The nose closes the front of a sewer crawler's hull, outside the sealed room, and leads it over debris and offset joints. Measure forward from the hull's front face, up from the floor, sideways from the middle.

- Hull: 124 wide, from 51 to 182 up, with 10 mm bevels below and 30-degree shoulders outside ±46. M4 threads at ±55.5, 112 and 161.5 up; one M3 in the middle, 174.5 up.
- Folding lift: the camera carrier comes down from above to an axis 131 up. Its radius is 45 back to 47 forward, 40 back to 42, and 33 back to 24.
- Turning head: its radius is 62.5, from 79 forward when folded. As the lift rises, its 368 mm arms swing carrier and head back, by 18 before the head is above the hull's top: keep clear beyond 61 forward.
- Bumper brackets: two M8 screws a side, 46 forward, 123.5 and 152 up, reaching 15 mm in. They bring 150 N upward, acting 285 forward.

We need 120 a year.

The carrier decides the shape. A scallop of 46 mm radius, open above, takes it with 1 mm to spare and ends in a 28 mm blend behind it. I mill the nose from a block of 6061 and anodise it; 120 a year don't pay for a die.

The nose is 59 mm long, short of the turning head. Its front is cut back at 45 degrees over 44 mm, so that it rides up on debris instead of butting against it.

Between side and scallop 16 mm of metal is left, which gives the bumper's M8 screws their full 15 mm of thread. Lifting brings 150 × 0.285 = 43 N m to the hull joint. About the top edge, the lower pair of M4 screws holds that with some 305 N each, or 35 MPa.

A pocket in the rear saves weight and leaves at least 3 mm round the scallop. Since sewage gets in, a slot of 30 × 12 mm in the underside drains it and lets a hose rinse it.

The model, in FreeCAD:

```python
"""Nose."""

import math
import FreeCAD as App
import Part
from FreeCAD import Vector

SIDES = (1, -1)
AFT = Vector(0, 1, 0)
CLEAR = {1.6: 1.8, 2: 2.4, 2.5: 2.9, 3: 3.4, 4: 4.5, 5: 5.5, 6: 6.6, 8: 9}
SINK = {2.5: 5, 3: 6, 4: 7.5}  # counterbores for ISO 4762 heads
HULL_X = 62
HULL_Y = 212
KEEL_Z = 51
TOP_Z = 182
BILGE, TOP_X, SHOULDER_ANGLE = 10, 46, 30
SHOULDER_Z = TOP_Z - (HULL_X - TOP_X) * math.tan(math.radians(SHOULDER_ANGLE))
END_SCREW_X = 55.5
NOSE_SCREW_Z = (161.5, 112)
NOSE_Y, CHIN, NOSE_EDGE, NOSE_SEAT = -271, 44, 3, 22
SCALLOP_R, SCALLOP_Z, SCALLOP_Y, SCALLOP_BLEND, SCALLOP_EDGE = 46, 131, -219, 28, 2.5
NOSE_STAY_Z = 174.5
NOSE_ROOM_X, NOSE_ROOM_STEPS, NOSE_WALL = 48, ((55, 14), (65, 24)), 3  # a pocket that saves weight; each step's height and depth
NOSE_ROOM_R = 8.2
NOSE_DRAIN_W, NOSE_DRAIN_DEEP = 30, 12  # a slot in the underside, by which that pocket drains and is rinsed
BUMPER_Y = -258
BUMPER_SCREW_Z = (152, 123.5)


def mirrored(*half):
    """The corners of a right half, followed by those of the left."""
    return [*half, *[(-x, z) for x, z in reversed(half)]]


def line(a, b):
    return Part.LineSegment(a, b).toShape()


def arc(centre, r, start, end):
    """An arc in (x, z), between two angles in degrees."""
    angles = [math.radians(a) for a in (start, (start + end) / 2, end)]
    return Part.Arc(*[centre + Vector(r * math.cos(a), 0, r * math.sin(a)) for a in angles]).toShape()


def prism(points, way):
    return Part.Face(Part.makePolygon([*points, points[0]])).extrude(way)


def holes(part, mouths, way, *steps):
    """Holes along way from each mouth; each step is (diameter, depth from the mouth)."""
    for at in mouths:
        for d, depth in steps:
            part = part.cut(Part.makeCylinder(d / 2, depth, at, way))
    return part


def hull_section():
    corners = mirrored((HULL_X - BILGE, KEEL_Z), (HULL_X, KEEL_Z + BILGE), (HULL_X, SHOULDER_Z), (TOP_X, TOP_Z))
    return [Vector(x, -HULL_Y, z) for x, z in corners]


def scallop_half():
    """The right half of the scallop's outline, at the height of its axis."""
    r, y = SCALLOP_R - SCALLOP_BLEND, SCALLOP_Y - SCALLOP_BLEND
    diagonal = SCALLOP_BLEND * math.sqrt(0.5)
    points = [
        Vector(0, SCALLOP_Y, SCALLOP_Z),
        Vector(0, NOSE_Y - 1, SCALLOP_Z),
        Vector(SCALLOP_R + SCALLOP_EDGE + 1, NOSE_Y - 1, SCALLOP_Z),
        Vector(SCALLOP_R, NOSE_Y + SCALLOP_EDGE, SCALLOP_Z),
        Vector(SCALLOP_R, y, SCALLOP_Z),
    ]
    end = Vector(r, SCALLOP_Y, SCALLOP_Z)
    edges = [line(a, b) for a, b in zip(points, points[1:])]
    edges.append(Part.Arc(points[-1], Vector(r + diagonal, y + diagonal, SCALLOP_Z), end).toShape())
    edges.append(line(end, points[0]))
    return Part.Face(Part.Wire(edges))


def room_section(low):
    """A panel under the scallop's wall, with all its corners rounded."""
    x, r, wall_r = NOSE_ROOM_X - NOSE_ROOM_R, NOSE_ROOM_R, SCALLOP_R + NOSE_WALL
    drop = math.sqrt((wall_r + r) ** 2 - x ** 2)
    turn = math.degrees(math.atan2(drop, -x))
    y, bottom, top = -HULL_Y, low + r, SCALLOP_Z - drop
    return Part.Face(Part.Wire([
        line(Vector(-x, y, low), Vector(x, y, low)),
        arc(Vector(x, y, bottom), r, -90, 0),
        line(Vector(NOSE_ROOM_X, y, bottom), Vector(NOSE_ROOM_X, y, top)),
        arc(Vector(x, y, top), r, 0, turn),
        arc(Vector(0, y, SCALLOP_Z), wall_r, turn - 180, -turn),
        arc(Vector(-x, y, top), r, 180 - turn, 180),
        line(Vector(-NOSE_ROOM_X, y, top), Vector(-NOSE_ROOM_X, y, bottom)),
        arc(Vector(-x, y, bottom), r, 180, 270),
    ]))


def make_nose():
    """Its scallop takes the carrier when the lift is folded. The hull's front face is y = -212, and forward is -y; z is up from the floor."""
    nose = prism(hull_section(), Vector(0, NOSE_Y + HULL_Y, 0))
    nose = nose.makeChamfer(NOSE_EDGE, [e for e in nose.Edges if abs(e.CenterOfMass.y - NOSE_Y) < 1e-3])
    chin = [(NOSE_Y, KEEL_Z + CHIN), (NOSE_Y, KEEL_Z), (NOSE_Y + CHIN, KEEL_Z)]
    nose = nose.cut(prism([Vector(-HULL_X, y, z) for y, z in chin], Vector(2 * HULL_X, 0, 0)))

    half = scallop_half()
    slot = half.extrude(Vector(0, 0, TOP_Z - SCALLOP_Z))
    slot = slot.fuse(slot.mirror(Vector(0, 0, 0), Vector(1, 0, 0))).removeSplitter()
    nose = nose.cut(slot)
    nose = nose.cut(half.revolve(Vector(0, 0, SCALLOP_Z), AFT, 180)).removeSplitter()

    for low, deep in NOSE_ROOM_STEPS:
        nose = nose.cut(room_section(low).extrude(Vector(0, -deep, 0)))
    nose = nose.cut(Part.makeBox(NOSE_DRAIN_W, NOSE_DRAIN_DEEP, NOSE_ROOM_STEPS[0][0] - KEEL_Z, Vector(-NOSE_DRAIN_W / 2, -HULL_Y - NOSE_DRAIN_DEEP, KEEL_Z)))

    nose = holes(nose, [Vector(s * END_SCREW_X, NOSE_Y, z) for s in SIDES for z in NOSE_SCREW_Z], AFT, (SINK[4], -HULL_Y - NOSE_Y - NOSE_SEAT), (CLEAR[4], -HULL_Y - NOSE_Y))
    nose = holes(nose, [Vector(0, SCALLOP_Y, NOSE_STAY_Z)], AFT, (SINK[3], 3), (CLEAR[3], -HULL_Y - SCALLOP_Y))
    for s in SIDES:
        nose = holes(nose, [Vector(s * HULL_X, BUMPER_Y, z) for z in BUMPER_SCREW_Z], Vector(-s, 0, 0), (8, 20))
    return nose.removeSplitter()


result = make_nose()
Part.show(result)
```
